A 95 kg ion pump sits on a flange above a stainless vacuum duct, and four jacking points steady it. They are welded to the duct's flat top at x = ±135 and y = ±118 mm from the pump port's axis; the duct's edges lie at y = ±140. The pump's underside is 112 mm above the duct. An M10 × 60 hexagon bolt with a 6.4 mm head is screwed upward out of each point until its head meets the pump. Assume that two points carry everything, 470 N each. The assembly is electropolished and baked at 200 °C; 48 blocks are needed a year.

Since the block is welded to a stainless duct and polished with it, it is 304L too. It is sawn from 25 mm flat bar and tapped from the top.

The bolt sets the height. With a 64 mm block and the head against the pump, 112 − 64 − 6.4 = 41.6 mm of shank is exposed and 18.4 mm stays in the thread. The hole is 30 mm deep, so the bolt can go down another 11.6 mm while the pump is lowered. At 470 N the M10 core carries about 9 MPa.

The sides taper from a 70 mm foot to a 40 mm top. The long foot gives the weld a wide base against sideways knocks. At 25 mm thick, the block leaves 7.5 mm beside the thread and stays inside the duct's edge.

The part in CadQuery (millimetres):

```python
"""Pump jack block."""

import cadquery as cq

JACK_BLOCK = (70, 40, 64, 25)  # foot, top, height, thickness

foot, top, high, thick = JACK_BLOCK

result = (
    cq.Workplane("XZ")
    .polyline([(-foot / 2, 0), (foot / 2, 0), (top / 2, high), (-top / 2, high)])
    .close()
    .extrude(thick / 2, both=True)
    .faces(">Z")
    .workplane(origin=(0, 0, high))
    .hole(10, 30)
)
```
